The base of a two-finger fruit gripper holds its motor and ties the finger frame to the robot's wrist. Heights are from the wrist adapter's face. The gearmotor stands upright on the axis, 22 mm across and 42 long, with its shaft up and two M3 threads in its top, 8 mm either side. A terminal block at its foot, 6 mm wide, reaches 15 mm from the axis. Two 3 mm leads leave on that side.

Two 3 mm cheek plates, 38 mm apart, carry the fingers; each takes M4 screws at x = ±21.5, 64 mm up. The nut that moves the fingers, 32 mm long in x, comes down between the plates to 67 mm. The adapter has two 3 mm dowels at (±22, 12) and four M3 threads at pitches of 28 × 51 mm. The gripper must come off whole, without opening it. A fruit is pulled with 20 N, 157 mm up. It works in humid air; 20 a year.

One milled block of aluminium 6061 keeps the motor, the cheeks and the dowels in line.

The block is 54 × 44 mm and 52 high. A 32 mm bore from below takes the motor, with 0.7 mm to spare at the terminal block's corners. A 4 mm roof holds the motor by its two screws. Two 11 mm side holes take grommets for the leads.

Two ears on top, 38 mm across and 18 high, carry the cheeks and have their M4 threads. The cheeks then lie flush with the block's flanks. The 4 mm foot is wider, 58 mm, so the M3 heads stand just outside the cheeks and a key reaches them from above. That lets the gripper come off whole. The pull makes 20 × 0.157 = 3.1 N m, about 56 N on each of two screws.

The dowel holes have 0.1 mm of play. Shallow grooves and four spare M3 threads are in the flanks.

CAD program (build123d, mm):

```python
"""Gripper body. z = 0 is the top of its roof, 52 above the wrist adapter's face."""

from build123d import *

PITCH = {3: 0.5, 4: 0.7, 5: 0.8, 6: 1.0, 8: 1.25, 10: 1.5}
CLEAR = {3: 3.4, 4: 4.5, 5: 5.5, 6: 6.6, 8: 9.0, 10: 11}
GROMMET = (3, 11)  # its hole lets the lead's plug through
FLEX_PIN_PLAY = 0.1
GRIP_BODY = (54, 44, 52)
GRIP_GAP = 38
GRIP_GROOVES = (4, 1.5, 14)
GRIP_FOOT, GRIP_SCREWS = (58, 4), (28, 51)  # its screws stand outside the cheeks, so the gripper comes off whole
GRIP_DOWEL, GRIP_DOWELS = (3, 8), [(-22, 12), (22, 12)]
EAR, CHEEK_SCREWS = (17, 18), [(-21.5, 12), (21.5, 12)]
GRIP_MOTOR_SCREWS = [(0, -8), (0, 8)]
GRIP_ROOF = 4
GRIP_BORE = 32
GRIP_OUTLETS = (-11, -44)
UP = (0, 0, 1)
DOWN = (0, 0, -1)
EAST = (1, 0, 0)
FROM_BASE = (Align.CENTER, Align.CENTER, Align.MIN)


def corners(w, h, x=0, y=0):
    return [(x + a * w / 2, y + b * h / 2) for a in (-1, 1) for b in (-1, 1)]


def level(z, points):
    return [(x, y, z) for x, y in points]


def prism(sketch, plane, start, end, mode=Mode.ADD):
    extrude(plane.offset(start) * sketch, end - start, dir=plane.z_dir, mode=mode)


def block(x, y, z, mode=Mode.ADD):
    """A box between two values of each coordinate."""
    with Locations((sum(x) / 2, sum(y) / 2, sum(z) / 2)):
        Box(abs(x[1] - x[0]), abs(y[1] - y[0]), abs(z[1] - z[0]), mode=mode)


def span(size, middle=0):
    return middle - size / 2, middle + size / 2


def posts(points, way, d, long, mode=Mode.ADD):
    with Locations(*[Plane(p, z_dir=way).location for p in points]):
        Cylinder(d / 2, long, align=FROM_BASE, mode=mode)


def drilled(points, way, d, depth):
    posts(points, way, d, depth, Mode.SUBTRACT)


def tapped(points, way, d, depth):
    """Blind threads, with the tap drill two pitches deeper."""
    drilled(points, way, d, depth)
    drilled(points, way, round(d - PITCH[d] + 0.01, 1), depth + 2 * PITCH[d])


(long, wide, high), (foot, thick), (groove, deep, apart) = GRIP_BODY, GRIP_FOOT, GRIP_GROOVES
with BuildSketch() as grooves:
    with GridLocations(apart, 0, 2, 1):
        SlotOverall(2 * (high - thick - 1), groove, rotation=90)
with BuildPart() as part:
    with BuildSketch():
        RectangleRounded(long, wide, 3)
    extrude(amount=-high)
    with BuildSketch(Plane.XY.offset(-high)):
        RectangleRounded(long, foot, 8)
    extrude(amount=thick)
    for side in (-1, 1):
        block((side * EAR[0], side * long / 2), span(GRIP_GAP), (0, EAR[1]))
    for side in (-1, 1):
        prism(grooves.sketch, Plane.XZ, *span(deep, side * (wide - deep) / 2), Mode.SUBTRACT)
        tapped([(x, side * GRIP_GAP / 2, z) for x, z in CHEEK_SCREWS], (0, -side, 0), 4, 10.5)
        tapped([(x, side * wide / 2, -18) for x in span(40)], (0, -side, 0), 3, 6)
    drilled([(0, 0, -high)], UP, GRIP_BORE, high - GRIP_ROOF)
    drilled([(0, 0, 0)], DOWN, 10.5, GRIP_ROOF)
    drilled(level(0, GRIP_MOTOR_SCREWS), DOWN, CLEAR[3], GRIP_ROOF)
    drilled(level(-high, corners(*GRIP_SCREWS)), UP, CLEAR[3], thick)
    drilled(level(-high, GRIP_DOWELS), UP, GRIP_DOWEL[0] + FLEX_PIN_PLAY, 4)
    drilled([(-long / 2, 0, z) for z in GRIP_OUTLETS], EAST, GROMMET[1], long / 2)

result = part.part
```
